This part draws a drone's arm against its body by hand, in the dark and with gloves on, and stays on the arm when that comes off. Measured from the face where arm and body meet, the arm has a flange 42.6 mm across and 5 mm thick, followed by a 36 mm tube along which the part slides back; the body side offers an M45 x 1.5 thread for 7.6 mm, then an O-ring that needs a plain 45.6 mm bore over it at 10 mm, and a shoulder at 13 mm that must not be touched. A pilot carries the bending, so this part only keeps the flange seated, in salt spray; yearly need 720.

The part is a nut with a lip. I turn it from 6061 tube, which wastes less than bar, and anodise it against salt.

The lip is 4 mm thick with a 36.6 mm bore. It catches the 42.6 mm flange, yet slides along the 36 mm tube with 0.3 mm a side, so the collar is captive.

Thread runs for 6 mm only: four turns close the joint quickly, and hand force needs no more. On both sides of it the bore opens to 45.6 mm, which clears the flange and gives the O-ring a smooth face. The skirt ends at 12 mm, 1 mm short of the shoulder. Its mouth widens to 46.6 mm over its last 0.9 mm, because the O-ring, a 1.5 mm cord in a groove 43.2 mm across, stands 46.2 mm before it is squeezed: the edge of a 46 mm mouth would meet it and could nick it. The plain bore still runs to 11.1 mm, over the whole of the ring.

Outside it is 51 mm across and 21 mm long, with 2 mm rounded edges. Eighteen flutes, 0.8 mm deep, give a wet glove its grip and leave 1.9 mm of wall over the bore. They are milled with an 8 mm ball cutter after turning.

The part in FreeCAD (millimetres):

```python
"""Collar."""

import math

import FreeCAD as App
import Part
from FreeCAD import Vector

LEAD_IN_D, LEAD_IN_L = 46.6, 0.9  # the skirt's mouth starts wider than the O-ring, which stands 46.2 across
COLLAR_THREAD, COLLAR_PITCH, COLLAR_TURNS = 45, 1.5, 4  # M45 x 1.5
COLLAR_D, COLLAR_SKIRT, COLLAR_LIP, COLLAR_EDGE = 51, 12, 4, 2
FLUTES, FLUTE_D, FLUTE_DEPTH, FLUTE_L = 18, 8, 0.8, 12  # the collar's grip, from its lip
COLLAR_RELIEF_D, COLLAR_BORE = 45.6, 36.6
FLANGE_T = 5
FLUTE_R = (COLLAR_D + FLUTE_D) / 2 - FLUTE_DEPTH

bore, thread, relief, top = COLLAR_BORE / 2, COLLAR_THREAD / 2, COLLAR_RELIEF_D / 2, FLANGE_T + COLLAR_LIP
mouth = -COLLAR_TURNS * COLLAR_PITCH
origin, axis = Vector(0, 0, 0), Vector(0, 0, 1)

# round-ended flute, running out past the lip
r = FLUTE_D / 2
c = r * math.sqrt(0.5)
flute_end = Part.Arc(Vector(0, 0, -r), Vector(c, 0, -c), Vector(r, 0, 0)).toShape()
flute_side = Part.makePolygon([Vector(r, 0, 0), Vector(r, 0, 2 * FLUTE_L), Vector(0, 0, 2 * FLUTE_L), Vector(0, 0, -r)])
flute = Part.Face(Part.Wire([flute_end] + flute_side.Edges)).revolve(origin, axis, 360)
flute.translate(Vector(FLUTE_R, 0, top - FLUTE_L))

# collar section, with its outer corners rounded
outer = COLLAR_D / 2
flat = outer - COLLAR_EDGE
mid = flat + COLLAR_EDGE * math.sqrt(0.5)
rise = COLLAR_EDGE * (1 - math.sqrt(0.5))
low_edge = Part.Arc(Vector(flat, 0, -COLLAR_SKIRT), Vector(mid, 0, rise - COLLAR_SKIRT),
                    Vector(outer, 0, COLLAR_EDGE - COLLAR_SKIRT)).toShape()
side = Part.makePolygon([Vector(outer, 0, COLLAR_EDGE - COLLAR_SKIRT), Vector(outer, 0, top - COLLAR_EDGE)])
top_edge = Part.Arc(Vector(outer, 0, top - COLLAR_EDGE), Vector(mid, 0, top - rise), Vector(flat, 0, top)).toShape()
inside = Part.makePolygon([Vector(x, 0, z) for x, z in [
    (flat, top), (bore, top), (bore, FLANGE_T), (relief, FLANGE_T),
    (relief, 0), (thread, 0), (thread, mouth), (relief, mouth),
    (relief, LEAD_IN_L - COLLAR_SKIRT), (LEAD_IN_D / 2, -COLLAR_SKIRT), (flat, -COLLAR_SKIRT)]])
section = Part.Face(Part.Wire([low_edge] + side.Edges + [top_edge] + inside.Edges))

collar = section.revolve(origin, axis, 360)
collar = collar.cut([flute.rotated(origin, axis, i * 360 / FLUTES) for i in range(FLUTES)])

result = collar
Part.show(result)
```
